The rail joins two landing legs on a spraying drone's right side and carries the removable airframe. 20,000 a year.

Datum: rotor centre on the ground; x outboard, y rearward, z up.
- Legs, 32 mm tube, end at (215, −216, 640) and (218, 70, 625). Their common plane leans 13.7° inboard; in it the front leg rakes 11.7° and the rear 33.5°, tops toward each other. Half-round caps clamp each leg, centred 40 mm below its end: M5 at ±21 along, ±23.5 across.
- Airframe beam: underside z 662, on pads 12 × 25, 2.4 thick when squeezed, at x 227, y −195 and 45. Pins, 8 mm, at x 220, y −110 and −30, locate it.
- Latch levers: 8 mm pivots along y at x 254, z 640, centred at y −140 and 0; 33.5 mm free inside each lever. Each opens 122° and then rests on the rail.

Worst load: 2.2 kN upward at the rear latch. Mud, chemicals.

The latch pivots lie 39 mm outboard of the legs' plane, so 2.2 kN also twists the rail, with about 86 N m. That twist shapes the part.

It's an A380 die casting: a channel 25 mm deep that opens inboard, with a 3.5 mm skin and 4.5 mm flanges. Ribs 3 mm thick zigzag between the flanges and lead the twist into both legs. The lower flange sweeps down to the mouths of the leg sockets.

Each socket is a half-round that the cap completes; the M5 threads are 12 mm deep in cast bosses. The top is flat at z 659.6, which leaves the pads their 2.4 mm. Two lugs per latch stand on the outer face and fill the lever's inside width. Holes for pins and pivots are reamed for a press fit. Powder coat follows.

The model, in build123d:

```python
"""Right rail, drawn as the left one and mirrored at the end.

The origin lies in the legs' plane, at x 366, y 0, z 19 from the brief's datum. Here x runs rearward and z outward, square to that plane;
y runs up the plane in the left rail, and down it in the result.
"""

import math
from functools import cache
from build123d import *

DRAFT = 1  # deg, on moulded and die-cast walls
PITCH = {3: 0.5, 4: 0.7, 5: 0.8, 6: 1, 8: 1.25, 10: 1.5}  # ISO metric coarse
DOWEL_PRESS = 0.03  # holes for m6 pins are reamed this far under size
UP = (0, 0, 1)


def sin(degrees):
    return math.sin(math.radians(degrees))


def cos(degrees):
    return math.cos(math.radians(degrees))


def tan(degrees):
    return math.tan(math.radians(degrees))


def polar(radius, degrees):
    return radius * cos(degrees), radius * sin(degrees)


def corners(x, y):
    return [(x, y), (-x, y), (-x, -y), (x, -y)]


def facing(point, way):
    """A place at the point, with its z along way."""
    return Plane(tuple(point), z_dir=tuple(way)).location


def hole(at, along, d, depth, **more):
    return {"at": tuple(at), "along": tuple(along), "d": d, "depth": depth, **more}


def tapped(at, along, size, depth, through=False):
    """A coarse thread; a blind one is drilled three pitches deeper."""
    core = round(size - PITCH[size] + 0.01, 1)
    return hole(at, along, core, round(depth + (5 if through else 3) * PITCH[size], 1), tap=size, tap_depth=depth + through * 2 * PITCH[size])


ARM_Z = 706
LATCH_PIN_D = 8
LATCH_LUG = 16.5
BEAM_X = 242
BEAM_HALF = 44
BEAM_UNDER = ARM_Z - BEAM_HALF
BAY_Y = -70
PAYLOAD_LATCH_Y, PAYLOAD_LATCH_X, PAYLOAD_LATCH_Z = (BAY_Y - 70, BAY_Y + 70), BEAM_X + 12, 640
RAIL_PINS = [(220, BAY_Y - 40), (220, BAY_Y + 40)]
RAIL_PIN_D = 8
RAIL_PIN_DEEP = 12
RAIL_GAP = 2.4
SKID_X, SKID_Z, LEG_LEAN = 366, 19, 13.7
LEG_D = 32
FOOT_Y = (-295, 381)
KNEE_ANGLE = 25
KNEE_H = (79, 90)
LEG_RAKE = (11.7, 33.5)
LEG_TOP = (639, 624)
SPLIT = 0.3  # each half of a clamp stands this far from the tube's axis
SLEEVE_WALL = 3
THREAD_SEAT = 12
CORED_HOLE = 3.6
CAP_LONG, CAP_BOLTS, CAP_AT = 62, corners(21, 23.5), 40
RAIL_WIDE, RAIL_LOW, RAIL_SKIN, RAIL_FLANGE, RAIL_RIB = 25, 592, 3.5, 4.5, 3  # a channel that opens inward
RAIL_KNEES, RAIL_BOSS_D, RAIL_PIN_BOSS = (-150, BAY_Y, 10), 10.5, (13, 13)  # the ribs zigzag between these and the pins, and take the latches' twist into the legs
LUG_FOOT = 614  # the open latch lever rests on the slope from here to the lug's eye


def along(point, distance, degrees):
    return tuple(a + b for a, b in zip(point, polar(distance, degrees)))


def leg_heading(k):
    """Up the front (0) or the rear (1) leg."""
    return 90 + (2 * k - 1) * LEG_RAKE[k]


def leg_point(k, h):
    knee = FOOT_Y[k] + (2 * k - 1) * KNEE_H[k] * tan(KNEE_ANGLE)
    return along((knee, KNEE_H[k]), (h - KNEE_H[k]) / cos(LEG_RAKE[k]), leg_heading(k))


GEAR = Plane((SKID_X, 0, SKID_Z), x_dir=(0, 1, 0), z_dir=(cos(LEG_LEAN), 0, sin(LEG_LEAN))).location
CAP_PLACES = [Pos(along(leg_point(k, LEG_TOP[k]), -CAP_AT, leg_heading(k))) * Rot(0, 0, leg_heading(k)) for k in (0, 1)]
RAIL_BOLTS = [tuple((place * Pos(bolt)).position)[:2] for place in CAP_PLACES for bolt in CAP_BOLTS]
RAIL_LATCH = (GEAR.inverse() * Pos(PAYLOAD_LATCH_X, 0, PAYLOAD_LATCH_Z)).position
RAIL_SEAT = GEAR.inverse() * Pos(0, 0, BEAM_UNDER - RAIL_GAP)
RAIL_HOLES = [tapped((x, y, 0), UP, 5, THREAD_SEAT) for x, y in RAIL_BOLTS]
RAIL_HOLES += [hole((y - LATCH_LUG, RAIL_LATCH.Y, RAIL_LATCH.Z), (1, 0, 0), LATCH_PIN_D - 0.2, 2 * LATCH_LUG + 1, ream=LATCH_PIN_D - DOWEL_PRESS)
               for y in PAYLOAD_LATCH_Y]
RAIL_HOLES += [hole((RAIL_SEAT * Pos(pin)).position, -Plane(RAIL_SEAT).z_dir, RAIL_PIN_D - 0.2, RAIL_PIN_DEEP + 1, ream=RAIL_PIN_D - DOWEL_PRESS) for pin in RAIL_PINS]
RAIL_LEGS = [[along(leg_point(k, LEG_TOP[k]), t, leg_heading(k)) for t in (4, 0.5, -CAP_AT - CAP_LONG / 2, -100)] for k in (0, 1)]
RAIL = {"sleeves": [(top, mouth, LEG_D + 2) for top, end, mouth, beyond in RAIL_LEGS], "bores": [(end, beyond, LEG_D) for top, end, mouth, beyond in RAIL_LEGS],
        "bolts": RAIL_BOLTS,
        "webs": [[(-238, 659), (-195, 659), RAIL_BOLTS[2], RAIL_BOLTS[1]], [(78, 659), RAIL_BOLTS[4 + 3], RAIL_BOLTS[4 + 2], RAIL_BOLTS[4 + 1], (54, 622), (54, 659)]]}


def outline(*points, r=0):
    """A sketch through corners (u, v) or (u, v, radius)."""
    with BuildSketch() as sketch:
        face = Face(Wire.make_polygon([p[:2] for p in points]))
        add(face if face.normal_at().Z > 0 else -face)
        for u, v, *own in points:
            if radius := own[0] if own else r:
                fillet(sketch.vertices().sort_by_distance((u, v, 0))[0], radius)
    return sketch.sketch


def rect(u0, u1, v0, v1, r=0):
    return outline((u0, v0), (u1, v0), (u1, v1), (u0, v1), r=r)


def discs(d, *centres):
    with BuildSketch() as sketch:
        with Locations(*centres or [(0, 0)]):
            Circle(d / 2)
    return sketch.sketch


def pad(sketches, axis, start, end, draft=0, mode=Mode.ADD, at=Location()):
    """Extrudes along axis from start to end, narrowing by draft. Sketch axes: (y, z) on X, (x, z) on Y, (x, y) on Z."""
    plane, way = {"X": (Plane.YZ, 1), "Y": (Plane.XZ, -1), "Z": (Plane.XY, 1)}[axis]
    solids = []
    for face in (f for s in (sketches if isinstance(sketches, list) else [sketches]) for f in s.faces()):
        solid = extrude(face, abs(end - start), dir=UP, taper=draft, mode=Mode.PRIVATE).solid()
        if solid.center().Z * way * (end - start) < 0:
            solid = solid.mirror(Plane.XY)
        solids.append(at * plane.offset(way * start).location * solid)
    if mode != Mode.PRIVATE:
        add(solids, mode=mode)
    return Part(solids)


def pocket(sketches, axis, start, end, draft=0, at=Location()):
    return pad(sketches, axis, start, end, draft, Mode.SUBTRACT, at)


def prism(sketches, axis, start, end, draft=0, at=Location()):
    return pad(sketches, axis, start, end, draft, Mode.PRIVATE, at)


def spin(*points, mode=Mode.ADD, at=Location()):
    """Revolves the corners (radius, z) or (radius, z, fillet) about z."""
    return revolve(at * Plane.XZ.location * outline(*points).face(), Axis(Plane(at).origin, Plane(at).z_dir), mode=mode)


def drill(holes):
    """Drilled, reamed and tapped holes, with the drill's point."""
    tools = []
    for h in holes:
        r, wide = h["d"] / 2, h.get("tap", h.get("ream", h["d"])) / 2
        full = h.get("tap_depth", h["depth"])
        mouth = [(h["countersink"] / 2, -0.5), (h["countersink"] / 2, 0), (wide, h["countersink"] / 2 - wide)] if "countersink" in h else [(wide, -0.5)]
        points = [(0, -0.5), *mouth, (wide, full), (r, full), (r, h["depth"]), (0, h["depth"] + r / tan(59))]
        tools.append(spin(*dict.fromkeys(points), mode=Mode.PRIVATE, at=facing(h["at"], h["along"])))
    add(tools, mode=Mode.SUBTRACT)


def half_round(a, b, d, draft=1.5):
    """A round bar from a to b in the xy plane, its ends drafted toward +z."""
    at, long = Pos(a) * Rot(0, 0, math.degrees(math.atan2(b[1] - a[1], b[0] - a[0]))), math.dist(a, b)
    return prism(discs(d), "X", -1, long + 1, at=at) & prism(rect(0, long, -d, d), "Z", -1, d, draft, at=at)


def beside_leg(k, down, inward):
    """So far down from the top of the front (0) or the rear (1) leg, and so far from its axis toward the other."""
    return along(along(leg_point(k, LEG_TOP[k]), -down, leg_heading(k)), inward, leg_heading(k) + (2 * k - 1) * 90)


def rail_plan():
    """The channel between both legs; its lower flange sweeps down to the mouths of their sockets."""
    mouth, flank = CAP_AT + CAP_LONG / 2 - 3.5, 14.5
    ends = [[beside_leg(k, down, inward) for down, inward in ((up, flank), (mouth, flank), (mouth, 30))] for k, up in enumerate((-36, -2))]
    return outline(*ends[0], (RAIL_KNEES[0], RAIL_LOW, 40), (RAIL_KNEES[2], RAIL_LOW, 60), *ends[1][::-1], (61.5, 670))


@cache
def rail_rooms():
    """The pockets between the channel's flanges, ribs and bosses."""
    top, flank, (wide, high) = 657, LEG_D / 2 + SLEEVE_WALL - 1, RAIL_PIN_BOSS
    (a, b, c), (p, q) = ((y, RAIL_LOW + RAIL_FLANGE - RAIL_RIB / 2) for y in RAIL_KNEES), ((y, top) for x, y in RAIL_PINS)
    front, rear, fork = beside_leg(0, -7, flank), beside_leg(1, 0, flank), (q[0] + 5, top - 7.7)
    bays = [(front, beside_leg(0, 64, flank), beside_leg(0, 64, flank + 8), a), (front, a, p, beside_leg(0, -22, flank)), (a, b, p), (b, q, p), (b, c, q), (c, rear, fork),
            (rear, (57.5, top), q, fork), (c, beside_leg(1, 63, flank + 7), beside_leg(1, 63, flank), rear)]
    bosses = prism([discs(RAIL_BOSS_D + 1.5, *RAIL_BOLTS), *(rect(y - wide / 2 - 1, y + wide / 2 + 1, top - high, 680, 3) for x, y in RAIL_PINS)], "Z", RAIL_WIDE, 0, 2)
    rooms = []
    for bay in bays:
        inside = offset(outline(*bay), -RAIL_RIB / 2 - 2.5, kind=Kind.INTERSECTION, mode=Mode.PRIVATE)
        room = prism(offset(inside, 2.5, mode=Mode.PRIVATE), "Z", 0, RAIL_WIDE - RAIL_SKIN, 2) - bosses
        rooms.append(room.solids().sort_by(SortBy.VOLUME)[-1].split(Plane(RAIL_SEAT).offset(-RAIL_FLANGE), Keep.BOTTOM).solid())
    return rooms


def rail_hollow():
    """All that the core forms: pockets, an eye in each pin's boss, the screws' pilots and the legs' seats."""
    eyes = prism(discs(5.8, *((y, 649.6) for x, y in RAIL_PINS)), "Z", 0, RAIL_WIDE - 7, 1.5)
    return [*rail_rooms(), *eyes.solids(), *prism(discs(CORED_HOLE, *RAIL_BOLTS), "Z", 0, THREAD_SEAT + 1.5, 2).solids(), *(half_round(*bore) for bore in RAIL["bores"])]


def rail_casting():
    """A ribbed channel with half sockets for two legs, a seat for the beam, and lugs for two latch levers."""
    pivot, face = (RAIL_LATCH.Y, RAIL_LATCH.Z), RAIL_WIDE - 1
    lug = prism([outline((LUG_FOOT, face), (648, face), along(pivot, 7.4, 30), along(pivot, 7.4, 150)), discs(15, pivot)], "X", -200, 50).solids()
    lugs = [(lug[0] + lug[1]) & prism(rect(*sorted((y + s * 8.2, y + s * (LATCH_LUG + 0.2))), 590, 670), "Z", face, 50, DRAFT) for y in PAYLOAD_LATCH_Y
            for s in (1, -1)]
    with BuildPart() as rail:
        add([half_round(a, b, d + 2 * SLEEVE_WALL) for a, b, d in RAIL["sleeves"]])
        pad([outline(*web) for web in RAIL["webs"]], "Z", 0, 4.3, 3)
        pad(rail_plan(), "Z", 0, RAIL_WIDE, DRAFT)
        pad([rect(-236, -195, 651.5, 670), rect(50, 76, 651.5, 670)], "Z", 0, RAIL_WIDE - 3, DRAFT)
        pad(discs(RAIL_BOSS_D, *RAIL_BOLTS), "Z", 0, THREAD_SEAT + 6.5, 2)
        add(lugs)
        add(rail_hollow(), mode=Mode.SUBTRACT)
        pocket(discs(RAIL_BOSS_D - 2.4, *RAIL_BOLTS[2:6]), "Z", RAIL_WIDE, THREAD_SEAT + 5.5, 5)
        split(bisect_by=Plane.XY.offset(SPLIT))
        split(bisect_by=Plane(RAIL_SEAT), keep=Keep.BOTTOM)
    return rail.part


@cache
def make_left_rail():
    with BuildPart() as rail:
        add(rail_casting())
        drill(RAIL_HOLES)
    return rail.part


part = make_left_rail()

with BuildPart() as twin:
    add(mirror(part, Plane.XZ, mode=Mode.PRIVATE))

result = twin.part
```
